A drone's propeller has to be carried on a motor shaft much thinner than its hub's bore. From the rotor cap's top face, a 6 mm boss, the shaft stands up 4.8 mm at 1.98 mm diameter; two opposite flats on it, 1.6 mm apart and 2.4 mm high, are centred 1.9 mm up. The hub has a 4.1 mm bore, is 7 mm thick and about 11 mm across, and is clamped from above by a nut with an M4 thread 6.2 mm deep. This version serves rotors that turn anticlockwise seen from above, and drag must not loosen the nut. It passes on 22 mN·m and 1.6 N of lift at up to 7,000 rpm, and has to run true and balanced. Plan for 4,000 a year.

Since the hub must run true to the shaft, bore, flange and stud share one axis, and the piece is turned from aluminium.

The flange is 10 mm across and 3.8 mm high. A cross hole tapped M2 runs through it 1.9 mm up, level with the shaft's flats. Two set screws, 4 mm long, bear on the flats from opposite sides, so they balance each other and end just inside the rim. The 2 mm bore is 6 mm deep, so the shaft never reaches the bottom and the flange sits on the boss.

The stud is 12 mm long: 7 mm for the hub and 5 mm for the nut, about six full turns. Only its upper 6.5 mm are threaded. Most of the hub thus sits on a smooth shank, and the thread still starts 1.5 mm below the hub's top, so the nut always clamps. The thread is right-handed, and drag on an anticlockwise propeller tightens it.

The part in build123d (millimetres):

```python
"""Propeller adapter."""

from math import radians, tan
from build123d import *

M2 = 2
M4 = 4
SHAFT_D = 2
EDGE = 0.3  # lead-in and broken edge of the turned pieces
ADAPTER_D = 10
ADAPTER_H = 3.8
STUD_L = 12
ADAPTER_BORE_DEPTH = 6


def half_section(points):
    """Draws the (radius, z) outline, to be turned about the z axis."""
    with BuildSketch(Plane.XZ) as outline:
        Polygon(*points, align=None)
    return outline.sketch


def drill_point(d):
    return d / 2 / tan(radians(59))


r, stud, bore, top = ADAPTER_D / 2, M4 / 2, SHAFT_D / 2, ADAPTER_H + STUD_L
with BuildPart() as adapter:
    revolve(half_section([
        (bore + EDGE, 0), (r - EDGE, 0), (r, EDGE), (r, ADAPTER_H - EDGE), (r - EDGE, ADAPTER_H), (stud, ADAPTER_H), (stud, top - 0.5), (stud - 0.5, top), (0, top),
        (0, ADAPTER_BORE_DEPTH + drill_point(SHAFT_D)), (bore, ADAPTER_BORE_DEPTH), (bore, EDGE)]), Axis.Z)
    with Locations((0, 0, ADAPTER_H / 2)):
        Cylinder(M2 / 2, ADAPTER_D + 1, rotation=(0, 90, 0), mode=Mode.SUBTRACT)

result = adapter.part
```
